The upper run of a steel crawler track needs something to slide on between its end wheels. Below it lies the flat steel roof of the track frame, 1,310 mm long. Measured from the roof's top face, the undersides of the track's 24 mm cross bushes pass at 25.9 mm, one every 90 mm. The two halves of each shoe hang lower, to 16 mm, and leave a slot 28 mm wide along the track's middle. The run over the roof weighs about 56 kg and moves at up to 15 m/min, wet and gritty. 80 are needed a year.

Only the 28 mm slot lets a support reach the bushes, because the shoes fill the rest of the width. A 25.4 mm square bar fits it with 1.3 mm to spare on each side. The end wheels let the track wander 2 mm each way, so the shoes will at times rub the bar's sides. It stands 0.5 mm below the bushes, so the track rests on it as soon as it sags. The load is small: 550 N over 14 bushes is about 40 N each.

Square S355 bar comes in this size, so the part is two saw cuts and two ground corners at each end, and a weld to the roof. At 1,270 mm it stops 20 mm short of each end of the roof, which leaves room for the end welds. Square ends won't do. The track hangs free for 330 mm behind the bar and 245 mm ahead of it, where 1 mm of slack lets it sag by about 10 mm, so bushes come in below the bar's top and would knock against a square end. Each end therefore has a ramp on top, 10 mm deep and 40 mm long, which is the second saw cut. The sag is deepest midway, so a bush reaches the bar less than 10 mm low and lands on the ramp. When the track wanders its full 2 mm, the shoes come in 0.7 mm over the bar's side, so each end also has 3 mm off its two upright corners. The bar will wear along its top and sides, and a new one is cheap to cut.

The part in FreeCAD (millimetres):

```python
"""Track slide bar, along z from its rear end. y is up, and the roof's top face is at y = -12.7."""

import FreeCAD as App
import Part
from FreeCAD import Vector

T25 = 25.4

FRAME_REAR = -2070
ROOF_FRONT = -760
RAMP, LEAD_IN = (10, 40), 3  # depth and length of the ramp on each end; what is off the upright corners

length = T25
width = T25
thickness = ROOF_FRONT - FRAME_REAR - 40

part = Part.makeBox(length, width, thickness, Vector(-length / 2, -width / 2, 0))
upright = [e for e in part.Edges if abs(e.CenterOfMass.y) < 0.01]
part = part.makeChamfer(LEAD_IN, upright)  # for the shoes

# the ramps lift sagging bushes onto the bar
for end, way in ((0, 1), (thickness, -1)):
    profile = Part.makePolygon([
        Vector(-length, width / 2 - RAMP[0], end),
        Vector(-length, width / 2, end),
        Vector(-length, width / 2, end + way * RAMP[1]),
        Vector(-length, width / 2 - RAMP[0], end),
    ])
    part = part.cut(Part.Face(profile).extrude(Vector(2 * length, 0, 0)))

result = part.removeSplitter()
Part.show(result)
```
